A robot's tilting wrist head hangs between two prongs. A reducer drives and locates it on one side. On the other it needs a journal for a bearing, and that is your part.

Datum is the floor of a recess in the head, 100.1 mm across and 3 deep. Six M8 threads, 16 deep, lie there on a 76 circle round a 52 mm bore. The bearing is a 6020 (100 × 150 × 24). Its inner ring must sit from 15 to 39 mm off the datum and be held on the journal, while its outer ring floats in the prong. Everything is fitted from outside, through the prong.

The head's motor leads pass along the axis, in a soft grommet made for a 52 mm bore. Expect 7 kN across the axis at rest and twice that in an emergency stop. The head tilts ±100°. Yearly need: 600.

Leads through the middle and a bearing of 100 mm bore make this a thick ring, turned from C45 bar. Its strength is no issue: 14 kN at 27 mm from the recess's floor is 0.38 kNm, about 4 MPa in a 100/52 mm section.

What counts is that bearing seat and shoulder run true, so both are turned in one chucking. The journal is 100.03 mm, a light press in the inner ring, and its end centres itself in the head's recess. A collar 112 across and 6 thick begins at 39 mm and holds the inner ring from outside, so the bearing goes in together with the trunnion.

The six screws run lengthwise through the wall. Their 76 circle leaves 7.5 mm of steel on either side of each 9 mm hole. The heads sink 8 mm, flush with the end, where the grommet's rim lies. The bore is 52, as in the head.

CAD program (build123d, mm):

```python
"""Trunnion."""

import math
from typing import NamedTuple
from build123d import *

PRESS = 0.015  # on the radius of a pressed shaft or bush
LEAD = 0.8  # lead-in chamfer
POINTED = 25  # larger drills leave a flat floor
Z = Vector(0, 0, 1)
METRIC = {3: (0.5, 2.5, 3.4, 5.5, 2.5, 6.5), 4: (0.7, 3.3, 4.5, 7, 3, 8), 5: (0.8, 4.2, 5.5, 8.5, 4, 10), 6: (1, 5, 6.6, 10, 5, 11),
          8: (1.25, 6.8, 9, 13, 6, 15), 10: (1.5, 8.5, 11, 16, 8, 18), 12: (1.75, 10.2, 13.5, 18, 10, 20), 16: (2, 14, 17.5, 24, 14, 26),
          20: (2.5, 17.5, 22, 30, 17, 33), 24: (3, 21, 25, 36, 19, 50)}


class Holes(NamedTuple):
    """Holes that go in against `out`; a tapped one is drilled four pitches deeper than its thread."""
    points: list
    out: Vector
    d: float
    depth: float
    kind: str = "drilled"
    sink: float = 0
    sink_d: float = 0
    fine: float = 0

    @property
    def pitch(self):
        return self.fine or METRIC[self.d][0]

    @property
    def tap_drill(self):
        return self.d - self.fine if self.fine else METRIC[self.d][1]


def cleared(points, out, m, depth, sink=0):
    return Holes([Vector(p) for p in points], out, METRIC[m][2], depth, "drilled", sink, METRIC[m][5])


def reaming_stock(d):
    return 0.1 if d <= 13 else 0.25


def polar(r, angle):
    return r * math.cos(math.radians(angle)), r * math.sin(math.radians(angle))


def plane_of(axis, level=0):
    """The sketch plane square to an axis; its coordinates are (y, z), (x, z) or (x, y)."""
    return Plane.YZ.offset(level) if axis.X else Plane.XZ.offset(-level) if axis.Y else Plane.XY.offset(level)


def ring(centre, axis, r, count, start=0.5):
    """Points evenly spaced on a circle; the first lies `start` pitches round."""
    flat = plane_of(axis)
    return [Vector(centre) + flat.from_local_coords(polar(r, (k + start) * 360 / count)) for k in range(count)]


def aimed(origin, z_dir, x_dir=None):
    return Plane(origin=origin, z_dir=z_dir, x_dir=x_dir).location


def turned(profile, origin=(0, 0, 0), axis=Z):
    """A solid of revolution through corners (r, z), or (r, z, radius) where the corner is rounded."""
    with BuildPart() as part:
        with BuildSketch(Plane.XZ) as sketch:
            with BuildLine():
                Polyline(*[corner[:2] for corner in profile], close=True)
            make_face()
            for r, z, *radius in profile:
                if radius:
                    fillet(sketch.vertices().sort_by_distance((r, z, 0))[0], radius[0])
        revolve(axis=Axis.Z)
    return aimed(origin, axis) * part.part


def rod(r, start, end, origin=(0, 0, 0), axis=Z, bore=0):
    return turned([(bore, start), (r, start), (r, end), (bore, end)], origin, axis)


def stepped(outside, inside=(), lead=LEAD):
    """A turned profile from steps (r, from z, to z), with a lead-in on every outer corner."""
    corners = [(r, z) for r, *span in outside for z in span]
    corners += [(r, z) for r, *span in inside or [(0, outside[0][1], outside[-1][2])] for z in span][::-1]
    profile = []
    for before, here, after in zip(corners[-1:] + corners, corners, corners[1:] + corners[:1]):
        back, on = (Vector(before) - Vector(here)).normalized(), (Vector(after) - Vector(here)).normalized()
        if here[0] and on.cross(back).Z > 0.9:
            profile += [(here[0] + lead * way.X, here[1] + lead * way.Y) for way in (back, on)]
        else:
            profile.append(here)
    return profile


def cut(*solids):
    add(list(solids), mode=Mode.SUBTRACT)


def drill(*patterns):
    """Cuts holes into the part being built."""
    for holes in patterns:
        r, floor = holes.d / 2, holes.sink + holes.depth
        bore = [(holes.sink_d / 2, 0), (holes.sink_d / 2, -holes.sink)] if holes.sink else []
        bore += [(r, -holes.sink), (r, -floor)]
        if holes.kind == "tapped":
            r = holes.tap_drill / 2
            bore += [(r, -floor), (r, -floor - 4 * holes.pitch)]
        if holes.kind == "reamed":
            r -= reaming_stock(holes.d)
            bore += [(r, -floor)]
        tool = turned([(0, 0), *bore, (0, bore[-1][1] - 0.6 * r * (2 * r <= POINTED))])
        cut(*[aimed(p, holes.out) * tool for p in holes.points])


class Reducer(NamedTuple):
    """Cycloidal reducer."""
    flange_r: float
    flange: float
    body_r: float
    carrier_r: float
    length: float
    case_ring: tuple
    out_ring: tuple
    shaft_r: float
    offset: float
    ratio: int
    kg: tuple  # case, carrier, input, each disc, each bearing
    name: str


BEND_REDUCER = Reducer(118, 25, 95, 78, 86, (107, 16, 10), (57, 12, 12), 12, 0, 101, (7.4, 5.9, 0.43, 1.1, 0.5),
                       "cycloidal reducer 2700 Nm 101:1, through-bolted carrier")
WRIST_HALF = 197
TILT_BEARING, TILT_BEARING_Y = (50, 75, 24), -150  # 6020; its outer ring floats, as the reducer alone locates the axis
TILT_HALF = WRIST_HALF - BEND_REDUCER.length
TRUNNION_RING, TRUNNION_BORE = (38, 6), 26


def turned_piece(profile, *holes, outside=(), inside=()):
    """`outside` and `inside` are grooves: level, radius and width."""
    with BuildPart() as piece:
        add(turned(profile))
        for z, r, width in outside:
            cut(rod(2 * r, z, z + width, bore=r))
        for z, r, width in inside:
            cut(rod(r, z, z + width))
        drill(*holes)
    return piece.part


TRUNNION_LONG = -TILT_BEARING_Y - TILT_HALF
TRUNNION = stepped([(TILT_BEARING[0] + PRESS, 0, TRUNNION_LONG), (TILT_BEARING[0] + 6, TRUNNION_LONG, TRUNNION_LONG + 6)], [(TRUNNION_BORE, 0, TRUNNION_LONG + 6)])
TRUNNION_HOLES = cleared(ring((0, 0, TRUNNION_LONG + 6), Z, *TRUNNION_RING), Z, 8, TRUNNION_LONG - 2, 8)

result = turned_piece(TRUNNION, TRUNNION_HOLES)
```
